Design the arm that carries a hanging corner finger on a tray-forming tool and slides to set the tray's length.

- Datum: the finger end, at mid-height, on the face that lies against the holder.
- Holder: channel 40 mm high, 9.5 deep. Its near end is 96 mm from the datum at the shortest setting and 129 at the longest.
- Clamp: M8 with a 16.6 mm washer, 119 to 152 mm from the datum over the travel.
- A facing arm meets the tool's centre plane, 173.5 mm from the datum at the shortest setting.
- Finger: two M5 screws enter the end, 26 mm apart vertically, 8 mm from the datum face. One M6 screw passes through sideways, 14 mm from the end, into the finger.
- Fingertip, 291 mm below: 50 N sideways or 250 N upwards.
- Both hands of corner are needed; 400 a year in all.

Twist decides the section. A 50 N push across the fingertip puts 14.6 N·m into the arm. With 42 x 16 mm of 6061-T6 and 129 mm free, the tip moves about 14,550 × 129/(26,000 × 43,600) × 291 = 0.5 mm. That is a large share of the corner's give, accepted for low mass.

The arm is 173 mm long, just short of the centre plane. By 92 mm from the finger end it has stepped down to 39.95 mm high, so only the sliding part needs close flanks. The step stays 3.5 mm clear of the holder at the shortest setting.

At 16 mm thick it leaves 5.5 mm of metal on each side of the M5 threads in its end. The 9 mm slot's ends stop the travel.

Flanks and slot are milled from one zero, then hard anodised for sliding. Top and bottom match, so the arm turns over to serve either hand.

The model, in OpenSCAD:

```openscad
// Arm. Origin: the middle of the outer end's edge on the side that slides.

$fn = 96;
eps = 0.01;

CLEAR_M6 = 6.6;  // ISO 273, medium
CLEAR_M8 = 9;
PITCH_M5 = 0.8;
TAP_DRILL_M5 = 4.2;
DRILL_RUN = 3;  // pitches drilled past a blind thread
DRILL_ANGLE = 140;
SUNK_HEAD_M6 = 13.44;  // the cone at the head's top: ISO 10642
SLOT_W = CLEAR_M8;
CLOSE_PLAY = 0.05;
CHANNEL_H = 40;
ARM_L = 173;
ARM_H = 42;
ARM_T = 16;
ARM_STEP = 87;
ARM_SLOT = [119, 152];  // from the outer end
ARM_END_PITCH = 26;
ARM_END_THREAD = 13;
ARM_SINK_DEPTH = 2;
ARM_STEP_R = 5;  // the step runs out in the cutter's radius
PAD_W = 28;
ARM_SIDE_SCREW = PAD_W / 2;
SLIDE_H = CHANNEL_H - CLOSE_PLAY;
SIGNS = [1, -1];
ARM_END_Z = [for (s = SIGNS) s * ARM_END_PITCH / 2];

// What a blind hole takes away below z = 0: thread, the drill's run beyond it, and its point.
module blind_hole(d, depth, core, extra) {
    point = core / 2 / tan(DRILL_ANGLE / 2);
    rotate_extrude()
        polygon([
            [0, eps],
            [d / 2, eps],
            [d / 2, -depth],
            [core / 2, -depth],
            [core / 2, -depth - extra],
            [0, -depth - extra - point]
        ]);
}

// A through hole with a 90 degree countersink, down from z = 0.
module countersunk_hole(r, sink_r, length) {
    translate([0, 0, -length - eps])
        cylinder(r = r, h = length + 2 * eps);
    translate([0, 0, r - sink_r])
        cylinder(r1 = r, r2 = sink_r + eps, h = sink_r - r + eps);
}

module profile() {
    difference() {
        translate([-ARM_L, -ARM_H / 2])
            square([ARM_L, ARM_H]);
        for (s = SIGNS)  // flanks that run in the holder
            translate([-ARM_STEP - ARM_L, s * (SLIDE_H + ARM_H) / 2 - ARM_H / 2])
                offset(r = ARM_STEP_R)
                    offset(delta = -ARM_STEP_R)
                        square([ARM_L, ARM_H]);
        hull()
            for (y = ARM_SLOT)
                translate([-y, 0])
                    circle(d = SLOT_W);
    }
}

module arm() {
    difference() {
        translate([-ARM_T, 0, 0])
            rotate([90, 0, 90])
                linear_extrude(ARM_T)
                    profile();
        translate([-ARM_T, -ARM_SIDE_SCREW, 0])
            rotate([0, -90, 0])
                countersunk_hole(CLEAR_M6 / 2, SUNK_HEAD_M6 / 2 + ARM_SINK_DEPTH, ARM_T);
        for (z = ARM_END_Z)
            translate([-ARM_T / 2, 0, z])
                rotate([-90, 0, 0])
                    blind_hole(5, ARM_END_THREAD, TAP_DRILL_M5, DRILL_RUN * PITCH_M5);
    }
}

arm();
```
